On the shaft of a micro servo's motor sits a tiny pinion that starts the gear train. The shaft is 1 mm across; its last 1 mm has a flat 0.3 mm from the axis, above a shoulder that serves as the datum. The pinion is pushed on from the free end and must stay put without glue. It drives a wheel 2.85 mm away with 18 teeth of module 0.2, 20°, profile shift -0.28, tip 3.96 mm, that spans 0.3 to 0.9 mm above the shoulder, at a ratio of 1.8:1. Another wheel passes over the pinion's edge at 1.25 mm, and the lowest 0.15 mm turns in a 3 mm hole. The motor reaches 29,500 rpm and stalls at 1.8 mN m. 100,000 pinions are used a year.

A press fit in such a thin ring decides the material's condition. With ten teeth the root circle is 1.66 mm, and the bore leaves about 0.33 mm of steel. Hardened, that ring could crack as it is pressed on, so the 42CrMo4 stays soft. The tooth force is small: 1.8 mN m / 1.02 mm = 1.8 N.

The pinion is moulded from steel powder, with its teeth of module 0.2, and tumbled. A push broach sizes the D-shaped bore to 0.99 mm, for 0.01 mm of interference. The flat carries the torque, so the press fit only has to keep the pinion from creeping off.

It is 1 mm long, the full length of the flat, and covers the wheel's face. A profile shift of +0.55 keeps the ten teeth from being undercut. The bore has a 0.1 mm chamfer underneath to start it on the shaft, and the upper end of the teeth is slightly conical.

The model, in CadQuery:

```python
"""Motor pinion. Pressed down to the shoulder of the shaft's flat, which drives it."""

from math import acos, asin, cos, pi, radians, sin, sqrt, tan
import cadquery as cq

MODULE, TEETH, SHIFT = 0.2, 10, 0.55
TIP_D, ROOT_D, WIDTH = 2.57, 1.66, 1
PRESSURE_ANGLE = 20
BACKLASH, ROOT_FILLET = 0.012, 0.3  # off each gear's teeth; in modules
TOOTH_TAPER = 60
GRIP = 0.01  # interference of the motor's shaft in the pinion
BREAK = 0.1  # chamfer on small steel edges
MOTOR_SHAFT_D = 1
MOTOR_SHAFT_FLAT = 0.3


def d_outline(d, flat, play=0.0):
    """A round with one flat, on +x."""
    r, x = (d + play) / 2, flat + play / 2
    y = sqrt(r ** 2 - x ** 2)
    return cq.Workplane("XY").moveTo(x, y).threePointArc((-r, 0), (x, -y)).close()


def spot(r, angle):
    return (r * cos(angle), r * sin(angle))


def tooth_outline():
    """Involute teeth with rounded roots, the first one on +x. Under the base circle the flanks are radial."""
    alpha, pitch = radians(PRESSURE_ANGLE), 2 * pi / TEETH
    base, root, tip = MODULE * TEETH / 2 * cos(alpha), ROOT_D / 2, TIP_D / 2
    thickness = MODULE * (pi / 2 + 2 * SHIFT * tan(alpha)) - BACKLASH

    def half(r):
        roll = acos(min(base / r, 1))
        return thickness / (MODULE * TEETH) + tan(alpha) - alpha - tan(roll) + roll

    # The fillet meets the flank at the radius foot, and the root circle at the angle toe.
    blend = ROOT_FILLET * MODULE
    centre = root + blend
    foot, toe = sqrt(centre ** 2 - blend ** 2), half(base) + asin(blend / centre)
    radii = [base + (tip - base) * t for t in (0, 0.15, 0.4, 0.7, 1)]

    outline = cq.Workplane("XY").moveTo(*spot(root, -toe))
    for a in (k * pitch for k in range(TEETH)):
        outline = (
            outline
            .radiusArc(spot(foot, a - half(foot)), blend)
            .lineTo(*spot(base, a - half(base)))
            .spline([spot(r, a - half(r)) for r in radii[1:]], includeCurrent=True)
            .threePointArc(spot(tip, a), spot(tip, a + half(tip)))
            .spline([spot(r, a + half(r)) for r in radii[-2::-1]], includeCurrent=True)
            .lineTo(*spot(foot, a + half(foot)))
            .radiusArc(spot(root, a + toe), blend)
            .threePointArc(spot(root, a + pitch / 2), spot(root, a + pitch - toe))
        )
    return outline.close()


def pinion_blank(lead_in):
    """A pinion on z = 0, with a conical end."""
    rise = tan(radians(TOOTH_TAPER))
    end = TIP_D / 2 - lead_in * rise
    cone = cq.Workplane(obj=cq.Solid.makeCone(end + WIDTH * rise, end, WIDTH))
    return tooth_outline().extrude(WIDTH).intersect(cone)


bore = d_outline(MOTOR_SHAFT_D, MOTOR_SHAFT_FLAT, -GRIP).extrude(WIDTH)

result = (
    pinion_blank(BREAK)
    .cut(bore)
    # the round of the bore: only the root fillets have a smaller radius
    .faces("<Z").edges(cq.selectors.RadiusNthSelector(1))
    .chamfer(BREAK)
)
```
